Inside a tracked robot's hull, this tray carries the drive electronics as one unit that is fitted out on the bench. With the datum midway between the two front fixing nuts, M5 nuts sit 144 mm to each side at 0 and 290 mm rearward, on ledges that run from -16 to 304 mm and reach in to 135 mm from the middle, but only to 146 mm between 83 and 244 mm rearward, to clear the amplifiers' nuts under the tray; a bulkhead stands at -17, ribs reach in to 157 mm from the middle, and the tray enters through a rear opening 308 mm wide. It holds two servo amplifiers of 152 × 66 mm, which shed heat through their feet, an 84 × 100 mm controller board, contactor, fuses, resistors, diode and receiver, 1.8 kg in all, under 5 g shocks, while motor cables rise from below 40 to 80 mm each side of the middle, 110 to 220 mm back. Ten a year are built.

The opening sets the width: 304 mm passes with 2 mm a side and clears the ribs by 5. The length is 424 mm, of which 108 mm overhangs the ledges at the rear. If 0.5 kg sits out there, 5 g bends the sheet with about 1.5 N m, or 5 MPa at 2.5 mm thickness.

I choose aluminium 5052 because it spreads the amplifiers' heat far better than steel, and it saves weight. A flat laser-cut blank needs no folding, and a change of layout is only a new cutting file.

Two windows of 113 × 42 mm let the motor cables up, with 10 mm corner radii. A rubber strip pushed onto three edges of each keeps the cables off the cut metal, and must be on before they are laid; the amplifier stands along the fourth. Seventeen pairs of short slots leave bridges for cable ties, so the longer looms do not hang on their plugs.

Units are screwed from above into pressed-in M4 nuts, for which there are 22 holes of 5.4 mm. Four holes of 4.2 mm take the board's standoffs. A failed unit can then be changed without reaching under the tray.

CAD program (CadQuery, mm):

```python
"""Electronics tray.

x runs rearward, y to the robot's right, z up from the tray's underside; the datum between the front fixing nuts lies at x = 492, y = 0.
"""

import math
import cadquery as cq

BOTH = (-1, 1)


def sin(a): return math.sin(math.radians(a))


def cos(a): return math.cos(math.radians(a))


def polar(r, a, about=(0, 0)): return (about[0] + r * cos(a), about[1] + r * sin(a))


CLEAR = {3: 3.4, 4: 4.5, 5: 5.5, 6: 6.6, 8: 8.5, 10: 10.5, 12: 12.5}  # clearance holes
CLINCH_HOLE = {3: 4.2, 4: 5.4, 5: 6.4}
TRAY_X = (480, 904)
TRAY_HALF = 152
TRAY_T = 2.5
TRAY_SCREWS = [(x, s * 144) for x in (492, 782) for s in BOTH]
TRAY_WINDOW, TRAY_WINDOW_R = (602, 715, 38, 80), 10
TRAY_TIES = {"fuse": (580, 46, -70), "main front": (614, 3, -15), "main rear": (690, 0, 0), "isolator": (770, -8, 0), "supply": (800, 20, 90),
             "left front": (628, -16, 0), "left rear": (712, -16, 0), "right front": (628, 18, 0), "right rear": (712, 18, 0),
             "coil front": (608, -28, 0), "coil rear": (698, -28, 0), "left brake": (728, -46, 0), "right brake": (728, 44, 0), "clamp": (728, 60, 0),
             "bus": (742, 72, 90), "panel": (842, 10, 90), "stop": (842, 76, 90)}  # x, y, direction
CONTROLLER, CONTROLLER_AT = (84, 100), (792, -84)

HULL_UNITS = {
    "Main fuse": ((60, 26, 28), [(530, 112)]),
    "Fuse block": ((60, 92, 28), [(790, 90)]),
    "Contactor": ((60, 80, 44), [(530, -10)]),
    "Precharge resistor": ((40, 16, 16), [(530, -96), (530, -70)]),
    "Amplifier": ((130, 66, 36), [(658, s * 115) for s in BOTH]),
    "Charge diode": ((30, 22, 14), [(876, -40)]),
    "Receiver": ((40, 28, 14), [(870, -136)]),
}
EAR = 11


def ear_spots(name):
    l, w, _ = HULL_UNITS[name][0]
    return [(a * (l + EAR + 1) / 2, v) for a in BOTH for v in ((8 - w / 2, w / 2 - 8) if l > 100 else (0,))]


def unit_screws(*names): return [(x + u, y + v) for name in names for x, y in HULL_UNITS[name][1] for u, v in ear_spots(name)]


def board_holes(size, at=(0, 0)): return [(at[0] + a * (size[0] / 2 - 4.5), at[1] + b * (size[1] / 2 - 4.5)) for a in BOTH for b in BOTH]


x0, x1, y0, y1 = TRAY_WINDOW
tray = (
    cq.Workplane("XY")
    .center(sum(TRAY_X) / 2, 0)
    .rect(TRAY_X[1] - TRAY_X[0], 2 * TRAY_HALF)
    .extrude(TRAY_T)
    .edges("|Z")
    .fillet(5)
)

# motor leads
windows = (
    cq.Workplane("XY")
    .pushPoints([((x0 + x1) / 2, s * (y0 + y1) / 2) for s in BOTH])
    .rect(x1 - x0, y1 - y0)
    .extrude(TRAY_T)
    .edges("|Z")
    .fillet(TRAY_WINDOW_R)
)
tray = tray.cut(windows)

# tie bridges
for x, y, turn in TRAY_TIES.values():
    slots = (
        cq.Workplane("XY")
        .pushPoints([polar(s * 4.5, turn + 90, (x, y)) for s in BOTH])
        .slot2D(4 + 3, 3, turn)
        .extrude(TRAY_T)
    )
    tray = tray.cut(slots)

result = (
    tray.faces(">Z")
    .workplane(origin=(0, 0, TRAY_T))
    .pushPoints(TRAY_SCREWS)
    .hole(CLEAR[5])
    .pushPoints(unit_screws(*HULL_UNITS))
    .hole(CLINCH_HOLE[4])
    .pushPoints(board_holes(CONTROLLER, CONTROLLER_AT))
    .hole(CLINCH_HOLE[3])
)
```
